An indoor charging robot needs one upright beam a year, along which a belt-driven carriage, 156 mm long with a 4 mm buffer at each end, travels 580 mm. The carriage's 34 mm wide foot runs inside the beam and its 16.2 mm neck comes out at the front, while a 16 mm belt runs 14.5 mm in front of the beam's centre and returns 14.5 mm behind it. Rails screw to the middle of both flanks with M3 screws every 60 mm, 56 mm square housings close both ends with four M4 screws on a 44 mm square, and the flat rear face is held to two plates by 3 mm thick clamp noses that hook into the flanks 7 mm in front of that face, where 200 N may push midway between clamps 488 mm apart, along a line 116 mm to one side of the beam. A steel strip, 21 mm wide and 0.3 mm thick, covers the front slot and is lifted by the carriage as it passes; it lies on magnet tapes, 2.5 mm wide and 0.7 mm thick, and must stay below the front face. Two limit switches, 3.5 mm wide and 2.5 mm deep, are clamped into one flank 19.25 mm in front of the beam's centre.

The length follows from the travel: 580 + 156 + 2 × 4 = 744 mm. A single beam can't pay for a die, so I saw it from a 6063-T6 belt-axis section sold by the metre, 56 mm square like the end housings.

Its chamber is 36 mm wide, which leaves the carriage's foot 1 mm each side, and the 17 mm front slot leaves the neck 0.4 mm. The belt returns through a closed channel of 20 × 6.5 mm. Each flank has a T-slot for a continuous nut strip, so the rail's M3 screws need no threads in a 2 mm lip. Of the grooves, 3.5 mm wide and 2.5 mm deep, the rear pair takes the clamp noses and a front one the limit switches. A rebate 22 mm wide and 1.5 mm deep leaves a 2.5 mm ledge on each side of the front slot for the magnet tapes, and the strip on them lies 0.5 mm below the face.

The only machining is four M4 threads, 12 mm deep, in each end. The push bends the beam with 200 × 0.488 / 4 = 24 N·m, which is slight for a section this deep. It also twists the beam with 200 × 0.116 = 23 N·m, half of it towards each clamp. The slotted front helps little there, but the closed cells at the rear, about 900 mm² within walls of 2.5 mm, bear it with 11 600 / (2 × 900 × 2.5) = 2.6 N/mm², which is slight too.

CAD program (CadQuery, mm):

```python
"""Lift profile."""

import cadquery as cq

BOTH = (-1, 1)
SECTION = 56
HALF = SECTION / 2
LIFT_L = 744
TIE_SCREWS = [(a * 22, b * 22) for a in BOTH for b in BOTH]
GROOVE_AT, GROOVE_W, GROOVE_DEEP, SLOT_MOUTH, SLOT_LIP, FRONT_SLOT = 19.25, 3.5, 2.5, 5.4, 2, 17
WEB_TOP, WEB_T = -6.5, 5  # the web behind the chamber
STRIP_W = 21
STRIP_T = 0.3
STRIP_TOP = 27.5
REBATE_W = STRIP_W + 1
TAPE_T = 0.7


def slab(width, height, length, points, radius=1):
    """Rectangles with rounded corners, centred on the points and extruded."""
    return (
        cq.Workplane("XY")
        .pushPoints(points)
        .rect(width, height)
        .extrude(length)
        .edges("|Z")
        .fillet(radius)
    )


def module_body(length):
    """The outside that profile and housings share: two clamp grooves and a middle slot in each flank."""
    return (
        cq.Workplane("XY")
        .rect(SECTION, SECTION)
        .extrude(length)
        .edges("|Z")
        .chamfer(3)
        .pushPoints([(a * HALF, b * GROOVE_AT) for a in BOTH for b in BOTH])
        .rect(2 * GROOVE_DEEP, GROOVE_W)
        .extrude(length, combine="cut")
        .pushPoints([(s * HALF, 0) for s in BOTH])
        .rect(2 * GROOVE_DEEP, SLOT_MOUTH)
        .extrude(length, combine="cut")
    )


def module_profile(length):
    """Sawn from a belt-axis section that is sold by the metre."""
    ledge = STRIP_TOP - STRIP_T - TAPE_T
    slot_x = (HALF - SLOT_LIP + 20.8) / 2
    slot_deep = HALF - SLOT_LIP - 20.8
    return (
        module_body(length)
        .pushPoints([(0, (20 + HALF) / 2)])
        .rect(FRONT_SLOT, HALF - 20)
        .extrude(length, combine="cut")
        # ledges for the cover strip
        .pushPoints([(0, (ledge + HALF) / 2)])
        .rect(REBATE_W, HALF - ledge)
        .extrude(length, combine="cut")
        # room for the carriage's foot and the belt
        .cut(slab(36, 25 - WEB_TOP, length, [(0, (25 + WEB_TOP) / 2)]))
        # the belt's way back
        .cut(slab(20, 6.5, length, [(0, WEB_TOP - WEB_T - 3.25)]))
        .cut(slab(32, 5, length, [(0, -23)]))
        # T-slot for 10 x 4 nuts
        .pushPoints([(s * slot_x, 0) for s in BOTH])
        .rect(slot_deep, 10.4)
        .extrude(length, combine="cut")
        .cut(slab(8, 9, length, [(s * 19, 12.5) for s in BOTH]))
        .cut(slab(10, 8, length, [(s * 18, -13) for s in BOTH]))
        # tapped holes have their major diameter
        .pushPoints(TIE_SCREWS)
        .circle(4 / 2)
        .extrude(12, combine="cut")
        .transformed(offset=(0, 0, length - 12))
        .pushPoints(TIE_SCREWS)
        .circle(4 / 2)
        .extrude(12, combine="cut")
    )


result = module_profile(LIFT_L)
```
